- Front wall of a wheeled equipment cabinet, and its air inlet. 30 a year.
- Datum: the floor and the cabinet's centreline.
- It closes the space between two 1.5 mm steel side skins, whose inner faces are 198.5 mm either side of the centre and whose lower edge is at 97 mm. A fixed table frame lies above, its underside at 572 mm.
- A servo controller stands behind it, from 109 to 269 mm high. Two fans in the rear wall draw air past it and need at least 35 cm² of inlet at that level.
- No opening may pass a 4 mm rod.
- The cable of an emergency stop, 5 mm thick, comes through at 140 mm from the centre, 524 mm high, and must not chafe.
- An M4 earth stud is needed near (90, 522).
- People's knees and shoes touch it.

With side skins on both edges, the panel needs no flanges of its own. It is a flat sheet of 1.5 mm DC01, the same as its neighbours, laser cut, welded between them and powder coated together with them.

It measures 397 mm across and runs from 97 to 571.5 mm, which leaves 0.5 mm below the table frame.

For air, one large louvre would need a press tool, and one plain opening of that area would pass the rod. I cut 35 × 17 holes of 3 mm on a 9 mm pitch: 595 × 7.07 mm² = 42 cm². They lie between 120 and 264 mm high, level with the controller. The 6 mm of steel between holes keeps the sheet stiff against a knee.

The stop's cable gets a 9 mm hole for a rubber grommet, and the earth stud a 4 mm hole.

CAD program (CadQuery, mm):

```python
"""Front panel."""

import cadquery as cq

SHEET = 1.5
BODY_HALF = 200
BODY_LOW = 97
INNER = BODY_HALF - SHEET
FRAME_TOP = 572
PANEL_TOP = FRAME_TOP - 0.5
FRONT_VENTS = [(y, z) for y in range(-153, 154, 9) for z in range(120, 265, 9)]
VENT_D = 3
TABLE_STOP = (-312, 140)
STOP_WAY = (TABLE_STOP[1], 524)
FRONT_EARTH = (90, 522)
STUD_D = 4
GROMMET_HOLE = 9

result = (
    cq.Workplane("YZ")
    .moveTo(0, (BODY_LOW + PANEL_TOP) / 2)
    .rect(2 * INNER, PANEL_TOP - BODY_LOW)
    .pushPoints(FRONT_VENTS)
    .circle(VENT_D / 2)
    .pushPoints([STOP_WAY])
    .circle(GROMMET_HOLE / 2)
    .pushPoints([FRONT_EARTH])
    .circle(STUD_D / 2)
    .extrude(SHEET)
)
```
